- Purpose: spreads the landing loads of a 17.5 kg aircraft from two undercarriage bearers below the belly into the fuselage.
- Datum: centre line of the belly's inner face, at the rear face of the front bulkhead. The next bulkhead stands 187 mm aft.
- The belly is level lengthwise, rises 3° to each side, and is straight out to 71 mm from the centre.
- Eight M5 screws come up through bearers and belly, 58 mm either side of the centre, at 9, 31, 148 and 170 mm aft. They reach 15.4 mm above the datum.
- Headroom: 45 mm.
- Load: 515 N up on each main wheel, 183 mm off centre. If one wheel lands alone, the seats on its side press up with 1,070 N in all, and those on the far side pull down with 555 N.
- 150 a year.

The far-side pull sets the fastening: 555 N over four screws is about 140 N each. I use T-nuts on the upper face, so the screws draw them into the wood.

The plate is routed from plywood, underside up, because that side needs a shallow vee. The vee lets it lie solid on the belly, so the upward push goes straight into the wood and the thin skin is not bent over a gap. At the ridge the plate is 12 mm thick. At the screws 9 mm remain, enough for the nuts' 5.5 mm barrels.

It is 138 mm wide, which stays on the straight part of the belly, and nearly 187 long, so it fills the bay between the bulkheads and can be bonded to both. The nuts' 17 mm flanges just fit inside its front edge.

A window of 96 x 84 mm in the middle, where no screw comes, saves about 60 g. Rails 27 mm wide remain along the sides.

The model, in OpenSCAD:

```openscad
// Gear plate. Takes the landing loads from the bearers, and lies solid on the belly.
//
// x runs aft, and the brief's datum, at the rear face of the front bulkhead, lies at x = 262; z = 0 is the ridge of the plate's underside.

$fn = 96;

PLAY = 0.1;  // bond gap between each end of the plate and its bulkhead
PLY = 4;
STOUT = 6;
CROWN = tan(3);  // draft of deck and belly from the seam
NOSE_FORMER_X = 260;
FRONT_FRAME_X = 452;
GEAR_PLATE_WIDTH = 138;
GEAR_PLATE = 12;
BEARER_XS = [282, 421];
STRAP_Y = 58;
STRAP_HOLES = 22;
T_NUT_BORE = 6.5;
WINDOW = [96, 84];
WINDOW_RADIUS = 16;
eps = 0.01;

// A cutter for all that lies below a vee like the belly's, with its ridge on the x axis.
module belly_vee() {
    half = GEAR_PLATE_WIDTH;
    rotate([90, 0, 90])
        linear_extrude(FRONT_FRAME_X)
            polygon([[-half, half * CROWN], [0, 0], [half, half * CROWN], [half, -40], [-half, -40]]);
}

// A cutter for a hole through a wall.
module bore(diameter, depth) {
    translate([0, 0, -depth])
        cylinder(d = diameter, h = 2 * depth + eps);
}

GEAR_SCREWS = [for (x = BEARER_XS, dx = [-1, 1]) [x + dx * STRAP_HOLES / 2, STRAP_Y]];

module gear_plate_outline() {
    front = NOSE_FORMER_X + PLY / 2 + PLAY;
    rear = FRONT_FRAME_X - STOUT / 2 - PLAY;
    difference() {
        translate([front, -GEAR_PLATE_WIDTH / 2])
            square([rear - front, GEAR_PLATE_WIDTH]);
        translate([(BEARER_XS[0] + BEARER_XS[1]) / 2, 0])
            offset(r = WINDOW_RADIUS)
                square([WINDOW[0] - 2 * WINDOW_RADIUS, WINDOW[1] - 2 * WINDOW_RADIUS], center = true);
    }
}

difference() {
    translate([0, 0, -eps])
        linear_extrude(GEAR_PLATE + eps)
            gear_plate_outline();
    belly_vee();
    for (p = GEAR_SCREWS, hand = [1, -1])
        translate([p[0], hand * p[1], 0])
            bore(T_NUT_BORE, GEAR_PLATE);
}
```
